- A fixed flat spot on a machining bench, on which a height gauge with a base up to 120 mm across is zeroed.
- It stands on a flat steel seat and is held by one M10 screw from below, through a 4.5 mm flange. Nothing may stand proud of its top.
- Datum: the screw's axis. The seat reaches only 16 mm to one side of it and 60 mm to the other.
- A beam passes 128 mm above the seat; leave at least 80 mm for the gauge's foot and a hand. It covers the seat's short side and reaches 19 mm past the screw's axis on the 60 mm side; beyond that it is open above.
- Load: a hand pressing 100 N at the rim.
- Indoors, handled daily. One needed.

A disc needs only the lathe, and its round top lets the gauge be turned as far as the beam allows. The gauge can't face every way: a column taller than the space under the beam has to stand on the open side, more than 19 mm from the disc's centre. At 150 mm diameter it leaves 15 mm around a 120 mm base. It is 35 mm high, so 93 mm stays free under the beam.

The disc overhangs the short side of its seat by 59 mm. A 100 N press at that rim gives 5.9 N m, and the screw, 16 mm from the seat's edge, has to hold about 370 N. One M10 does that easily.

Its thread is blind and 18 mm deep, so the top stays unbroken; about 10 mm of metal remains above the drill's point. Aluminium 6061-T6 turns quickly from a sawn billet, and anodising hardens the surface against daily handling. Both rims have a 2 mm chamfer, because hands and gauge bases meet them.

The part in CadQuery (millimetres):

```python
"""Setting disc."""

import cadquery as cq

PITCH = 1.5
CORE = 8.5
DISC_D = 150
DISC_H = 35
EDGE = 2
TAP = 10
TAP_DEPTH = 18
DRILL_DEPTH = TAP_DEPTH + 3 * PITCH

disc = cq.Workplane("XY").circle(DISC_D / 2).extrude(DISC_H).edges("%CIRCLE").chamfer(EDGE)

# Blind M10 hole from below: tapped length, core drill and drill point
hole = (
    cq.Workplane("XZ")
    .polyline([
        (0, 0),
        (TAP / 2, 0),
        (TAP / 2, TAP_DEPTH),
        (CORE / 2, TAP_DEPTH),
        (CORE / 2, DRILL_DEPTH),
        (0, DRILL_DEPTH + 0.3 * CORE),
    ])
    .close()
    .revolve(360, (0, 0), (0, 1))
)

result = disc.cut(hole)
```
